A mobile robot backs onto a charging dock. One piece at its rear carries the contacts and three round fittings. Heights are above the steel base plate, depths behind the robot's vertical axis, x sideways from its centre line.

- Two live bars, 90 × 15 × 8 mm, centred 21 and 43 mm high, outer faces at depth 249; M4 threads at x ±32. A ring lug is screwed straight to the back of each at x −9.
- Charging socket at x 0, height 68: M16 thread, 11.5 mm long ahead of its flange, with a 2 mm nut; its plug screws onto the rest.
- Two sensors with M16 × 1 barrels and 20 mm flanges at x ±33, height 68.
- Base plate: radius 248.5 mm. Outer cover: inside radius 248.8 mm, with a window 98 mm wide, 6 to 82 mm high.
- A circuit board ends at depth 200.
- 29.2 V, 5 A; the dock may press with 100 N.
- 200 a year.

The piece must insulate two live bars and hold five things in one wall. With pockets in front, gussets behind and only 200 a year, I print it in PA12, which needs no tool and insulates by itself.

The wall is 104 × 84 × 8 mm, with its face at depth 243. Its corners then lie at a radius of 248.5 mm, just inside the cover. The bars sit 2 mm deep in pockets, which keep them level, and stand 7 mm apart. A window behind each bar lets the lug touch metal. With plastic in that joint, creep would loosen it.

Through 8 mm of wall and its nut, the socket would keep only 1.5 mm of thread for the plug. I recess the front 26 mm wide and leave a 2 mm panel, so 7.5 mm remains.

A 5 mm foot takes two M4 screws. Two 4 mm gussets brace the wall against the dock's push, which the screws feel as a pull of 100 × 32 / 12 = 267 N.

The model, in FreeCAD:

```python
"""Contact block. Insulates the two charging bars, and holds the hand charger's socket, the sonar and the dock receiver; its face looks to +y and lies on y = 0, at depth 243; z = 0 is the top of the base plate."""

import FreeCAD as App
import Part
from FreeCAD import Vector

CLEAR = {2: 2.6, 3: 3.4, 4: 4.5, 5: 5.5, 6: 6.6, 8: 9}  # clearance holes, ISO 273
BLOCK_W = 104
BLOCK_H = 84
BLOCK_WALL = 8
BLOCK_FOOT, BLOCK_SCREW_X, BLOCK_SCREW_Y = 38, 18, -26
BAR_L = 90
BAR_W = 15
BAR_Z = (21, 43)
BAR_SCREWS = 64
BAR_SUNK = 2
LUG_WINDOW = (28, 11)
SOCKET_Z, SOCKET_HOLE, SOCKET_PANEL = 68, 16.2, 2  # GX16
BARREL_X = 33
SIDES = (1, -1)

wall = Part.makeBox(BLOCK_W, BLOCK_WALL, BLOCK_H, Vector(-BLOCK_W / 2, -BLOCK_WALL, 0))
foot = Part.makeBox(BLOCK_W, BLOCK_FOOT, 5, Vector(-BLOCK_W / 2, -BLOCK_FOOT, 0))
gussets = []
for side in SIDES:
    x = side * (BLOCK_W / 2 - 2) - 2
    outline = Part.makePolygon([
        Vector(x, -BLOCK_FOOT, 5),
        Vector(x, -BLOCK_WALL, 5),
        Vector(x, -BLOCK_WALL, BLOCK_H - 20),
        Vector(x, -BLOCK_FOOT, 5),
    ])
    gussets.append(Part.Face(outline).extrude(Vector(4, 0, 0)))
block = wall.multiFuse([foot] + gussets).removeSplitter()

cuts = []
for side in SIDES:
    cuts.append(Part.makeCylinder(CLEAR[4] / 2, 5, Vector(side * BLOCK_SCREW_X, BLOCK_SCREW_Y, 0)))
for z in BAR_Z:
    length, width = BAR_L + 0.8, BAR_W + 0.6
    cuts.append(Part.makeBox(length, BAR_SUNK, width, Vector(-length / 2, -BAR_SUNK, z - width / 2)))
    for side in SIDES:
        cuts.append(Part.makeCylinder(CLEAR[4] / 2, BLOCK_WALL, Vector(side * BAR_SCREWS / 2, 0, z), Vector(0, -1, 0)))
    length, width = LUG_WINDOW
    cuts.append(Part.makeBox(length, BLOCK_WALL, width, Vector(-length / 2, -BLOCK_WALL, z - width / 2)))  # the lug is screwed to the bar itself, with no plastic between
for x in (-BARREL_X, 0, BARREL_X):
    cuts.append(Part.makeCylinder(SOCKET_HOLE / 2, BLOCK_WALL, Vector(x, -BLOCK_WALL, SOCKET_Z), Vector(0, 1, 0)))
cuts.append(Part.makeCylinder(26 / 2, BLOCK_WALL, Vector(0, -BLOCK_WALL + SOCKET_PANEL, SOCKET_Z), Vector(0, 1, 0)))

for tool in cuts:
    block = block.cut(tool)

result = block.removeSplitter()
Part.show(result)
```
